A belt pulley that drives a shaker's crank and also balances the shaker. 1,500 a year. Datum: the collar it stands on, z = 0, and the crank's axis.

- Crank: 14 mm body, with a flat at z = 10 for an M4 set screw. The flat faces the same way as the crank pin.
- The pin carries 1.83 kg, 1 mm off the axis. The pulley must cancel this within 10%.
- Belt: round, 3 mm, its middle at z = 3.5. The motor's pulley has a 25 mm pitch diameter and turns at 4,500 rpm; the crank must reach 1,500.
- Fixed screw heads lie 1.4 mm below z = 0. Moving ones come down to z = 16.4 beyond 10 mm from the axis; nearer in, there is room up to z = 19.5.
- The set screw must be reachable from the side.
- Dry, inside the housing.

The ratio of three fixes the pitch diameter at 75 mm. What remains is to find 1.83 kg x 1 mm = 1,830 g mm of imbalance inside a disc that may be at most 16.4 mm thick.

I make the disc 15 mm thick and 78 mm across, and drill three 20 mm holes on the pin's side, 24 mm from the axis and 60° apart. Each removes 37 g. Together they act as 37 x 48 = 1,776 g mm, and the set screw's passage brings that to about 1,820. In aluminium the same holes would give a third of it, so the pulley is steel, in a free-cutting grade because nearly all the work is turning and drilling.

The holes leave 2 mm to the belt groove's floor and 4 mm between each other. The M4 thread runs from the middle hole to the bore, and a 6 mm passage through the rim lets the key in. An 18 mm hub lengthens the bore to 18 mm.

CAD program (CadQuery, mm):

```python
"""Weighted pulley. Holes on the pin's side leave the other side heavy by the platform's mass times its throw"""

import math

import cadquery as cq

CRANK_D = 14
FLAT_Z = 15.5
PULLEY_T, HUB_D, HUB_TOP, PULLEY_LIFT, KEY_WAY_D = 15, 18, 18, 5.5, 6
BALANCE_D, BALANCE_R, BALANCE_ANGLES = 20, 24, (30, 90, 150)
BELT_D = 3
PITCH_BIG = 75
GROOVE_Z = 3.5


def sheave(pitch, thick, hub, top, bore):
    """A pulley for the round belt, with its hub on top."""
    groove = (
        cq.Workplane("XZ")
        .moveTo(pitch / 2 + BELT_D, GROOVE_Z)
        .slot2D(3 * BELT_D, BELT_D)
        .revolve(360, (0, 0, 0), (0, 1, 0))
    )
    return (
        cq.Workplane("XY")
        .circle((pitch + BELT_D) / 2)
        .extrude(thick)
        .union(cq.Workplane("XY").circle(hub / 2).extrude(top))
        .cut(groove)
        .faces(">Z")
        .workplane(origin=(0, 0, 0))
        .hole(bore)
    )


balance_points = [
    (BALANCE_R * math.cos(math.radians(a)), BALANCE_R * math.sin(math.radians(a)))
    for a in BALANCE_ANGLES
]

# the set screw goes in through the rim and the middle hole
screw_plane = cq.Workplane("XZ", origin=(0, BALANCE_R, FLAT_Z - PULLEY_LIFT))

result = (
    sheave(PITCH_BIG, PULLEY_T, HUB_D, HUB_TOP, CRANK_D)
    .faces(">Z")
    .workplane(origin=(0, 0, 0))
    .pushPoints(balance_points)
    .hole(BALANCE_D)
    .cut(screw_plane.circle(2).extrude(BALANCE_R))
    .cut(screw_plane.circle(KEY_WAY_D / 2).extrude(-BALANCE_R))
)
```
